Two of these hold the tail boom of an unmanned aircraft inside its pylon, 90 mm apart along the boom. Sizes are in mm from the boom's axis.

- The boom's root has a metal sleeve, 33.95 across, which slides through.
- Pylon plates stand on both sides, with inner faces 22 from the axis. Each offers an M5 screw 25 below the axis.
- A deck lies 32 below, with two M4 screws coming up, 5 either side of the middle.
- At the front one, an M4 pin crosses the boom horizontally through the axis, entering from port. It must be held on the far side.
- The wing's underside lies 25 above.
- The tail's worst load puts up to 3.2 kN on one block, up or down.
- Outdoor air, engine vibration.
- Four blocks a year, all alike.

The plates and the deck set the outline: 44 mm wide, from 32 mm below the axis to 22 mm above it, which clears the wing by 3 mm. A 34 mm bore leaves 0.05 mm for the sleeve to slide, and 5 mm of metal at the sides and top.

Along the boom the block is 12 mm thick. The weakest section is beside the bore, where the pin's holes pass. Each side keeps about 5 × 8 = 40 mm² there, so 3.2 kN gives 1,600/40 = 40 MPa in direct tension. Bending round the bore comes on top, and 6061-T6, which yields at about 275 MPa, leaves room for it.

It is milled from a block and bored. The edge holes are drilled in a jig: M5 threads in both sides, two M4 threads in the foot. The pin has a 4.1 mm clearance hole on one side and an M4 thread on the other, so it needs no nut.

The part in CadQuery (millimetres):

```python
"""Boom block."""

import math
import cadquery as cq

PORT, STARBOARD = SIDES = (1, -1)
BOOM_Z = 330
SLEEVE_D = 34
FRAME_W = 44
BOOM_BLOCK_T = 12
BOOM_BLOCK_TOP = 352
BOOM_SCREW_Z = 305
DECK_Z = 298
DECK_BLOCK_X = 5
PITCH = {2: 0.4, 3: 0.5, 4: 0.7, 5: 0.8, 6: 1, 8: 1.25, 10: 1.5}


def tan(degrees):
    return math.tan(math.radians(degrees))


def seat(origin, z_dir):
    """The place of a part whose own z points along z_dir."""
    return cq.Plane(origin=origin, normal=z_dir).location


def turned(profile):
    """A solid about Z from (radius, z) corners."""
    return cq.Workplane("XZ").polyline(profile).close().revolve(360, (0, 0), (0, 1)).val()


def bore(at, along, d, depth, tap=0, tap_depth=0):
    """A drilled hole. A tapped one has the tap drill's d."""
    r, top = d / 2, (tap or d) / 2
    thread = [(top, tap_depth), (r, tap_depth)] if tap else []
    profile = [(0, -1), (top, -1), *thread, (r, depth), (0, depth + r / tan(59))]
    return turned(profile).moved(seat(at, along))


def tapped(at, along, size, depth):
    pitch = PITCH[size]
    return bore(at, along, round(size - pitch, 1), depth + 3 * pitch, size, depth)


def deck_bores(x):
    return [tapped((s * x, 0, DECK_Z - BOOM_Z), (0, 0, 1), 4, 8.5) for s in SIDES]


def side_bores(z):
    return [tapped((s * FRAME_W / 2, 0, z), (-s, 0, 0), 5, 10) for s in SIDES]


BOOM_BLOCK_BORES = [
    *side_bores(BOOM_SCREW_Z - BOOM_Z),
    *deck_bores(DECK_BLOCK_X),
    bore((FRAME_W / 2, 0, 0), (-1, 0, 0), 4.1, 7),
    bore((-FRAME_W / 2, 0, 0), (1, 0, 0), 3.3, 9, 4, 7),
]

result = (
    cq.Workplane("XY")
    .box(FRAME_W, BOOM_BLOCK_T, BOOM_BLOCK_TOP - DECK_Z)
    .translate((0, 0, (BOOM_BLOCK_TOP + DECK_Z) / 2 - BOOM_Z))
    .edges("|Y")
    .fillet(2)
    .cut(cq.Workplane("XZ").circle(SLEEVE_D / 2).extrude(BOOM_BLOCK_T, both=True))
)
for tool in BOOM_BLOCK_BORES:
    result = result.cut(cq.Workplane(obj=tool))
```
